Marshmallows 12 to 14 mm across and typically 13 mm long wait in this part of a toy blaster, and the child must be able to see how many are left. At least 18 should fit.

Along its axis, from the floor of the breech's socket: a soft sleeve with a 17.6 mm bead grips the front 5 mm or so; the passage through the shell behind is 18.4 mm in diameter, and the part is drawn out through it for washing. A cap closes the rear. Its 15.6 mm plug reaches in to 273.6 mm and carries a 13 x 1.5 mm O-ring on a 13.6 mm root at 285.6 mm, and its lugs begin at 294.4 mm. Firing puts up to 100 kPa inside. Food law applies, and 50,000 are needed each year.

Seeing the contents calls for a clear resin, and one constant section suits extrusion. I take food-grade PETG, vacuum sized so that the bore is true enough for the O-ring.

The passage and the sleeve settle 18 mm outside. A 1 mm wall leaves a 16 mm bore, 2 mm more than the largest marshmallow, and squeezes the ring by 20%. At 100 kPa the wall sees 0.1 x 8 / 1 = 0.8 MPa, so strength doesn't govern.

The length is 293.5 mm, which leaves 0.9 mm before the cap's lugs. In front of the plug there is room for 21 marshmallows.

Each end of the bore has a 20 degree lead-in that opens to 17.2 mm. The free ring is 16.6 mm over its groove, so it enters without being cut, and the tube can go back either way round after washing.

The model, in CadQuery:

```python
"""Magazine. It holds 21 marshmallows. Each is loaded by dipping the muzzle and then pulling; dusted with starch, they feed best."""

from math import radians, tan
import cadquery as cq

LEAD_ANGLE = 20
MAG_D, MAG_BORE = 18, 16
MAG_L = 293.5
MAG_LEAD_IN = 0.6
outside = MAG_D
bore = MAG_BORE
length = MAG_L
lead_in = MAG_LEAD_IN
lead_length = lead_in / tan(radians(LEAD_ANGLE))

result = (
    cq.Workplane("XY")
    .polyline([
        (0, outside / 2),
        (0, bore / 2 + lead_in),
        (lead_length, bore / 2),
        (length - lead_length, bore / 2),
        (length, bore / 2 + lead_in),
        (length, outside / 2),
    ])
    .close()
    .revolve(360, (0, 0, 0), (1, 0, 0))
)
```
